To open the lid of a benchtop gas chromatograph the user pushes in one button on each side of the cabinet, so 3,000 are needed a year. Along the button's axis, measured from the cabinet's centre plane, it works through a 16.5 mm hole in a wall with faces at 138.4 and 141.4 mm, past a fixed stop plate at 132.6 mm with a 5 mm slot and a guide fork at 112 mm with a 4.6 mm slot, and against a 4 mm cross pin whose near side is at 101 mm. It has to drive that pin 4 mm inward with 20 N while the pin drifts 0.9 mm across the axis, leave any harder push to the stop plate, and never fall out of the wall.

The pin lies some 40 mm inside the wall, so the button is a cap with a long stem, moulded in one piece. It is ABS, coloured through. Being round, it fits either side and any way up.

The stem reaches 37.2 mm inward from the flange's outer face, just to the pin. It tapers from 4.4 to 3.6 mm, which gives draft and lets it run free in both slots. A stem this slim could buckle, and its tip can slide along the pin, so I check it at its tip size as a column with one end free: π² × 2,300 × 8.2 / (4 × 37²) = 34 N, against a 20 N push.

The flange is 19 mm across and 1.5 mm thick. It is too wide for the hole, and it meets the stop plate after 136.7 − 132.6 = 4.1 mm, so a hard push ends there and not on the latch.

The cap is 16 mm across, with 0.25 mm of clearance a side, and stands 2.6 mm out of the wall. It is cored from behind, which keeps its walls near 2 mm.

The model, in FreeCAD:

```python
"""Release button. z = 0 is the flange's outer face, 138.2 mm from the cabinet's centre plane; z points outward."""

import math

import FreeCAD as App
import Part
from FreeCAD import Vector

HALF = 141.5
WALL = 3
LATCH_X = 99
BUTTON_X = HALF - WALL - 0.3
BUTTON_D = 16


def outline(*corners):
    """A face in the XZ plane from corners (x, z) or (x, z, radius)."""
    points = [Vector(c[0], 0, c[1]) for c in corners]
    radii = [c[2] if len(c) > 2 else 0 for c in corners]
    bends = []  # start, middle and end of each corner
    for i, (corner, radius) in enumerate(zip(points, radii)):
        if not radius:
            bends.append((corner, corner, corner))
            continue
        back = (points[i - 1] - corner).normalize()
        ahead = (points[(i + 1) % len(points)] - corner).normalize()
        half_angle = back.getAngle(ahead) / 2
        length = radius / math.tan(half_angle)
        middle = corner + (back + ahead).normalize() * (radius / math.sin(half_angle) - radius)
        bends.append((corner + back * length, middle, corner + ahead * length))
    edges = []
    for i, (start, middle, end) in enumerate(bends):
        edges.append(Part.LineSegment(bends[i - 1][2], start).toShape())
        if radii[i]:
            edges.append(Part.Arc(start, middle, end).toShape())
    return Part.Face(Part.Wire(edges))


stem, tip = BUTTON_X - LATCH_X - 2, 1.8
profile = outline((0, -stem), (tip, -stem), (2.2, 3.6), (6.2, 3.3), (6.4, -1.5), (9.5, -1.5), (9.5, 0), (BUTTON_D / 2, 0), (BUTTON_D / 2 - 0.1, 5, 1.2), (4, 5.8, 8), (0, 5.8))

result = profile.revolve(Vector(0, 0, 0), Vector(0, 0, 1), 360)
Part.show(result)
```
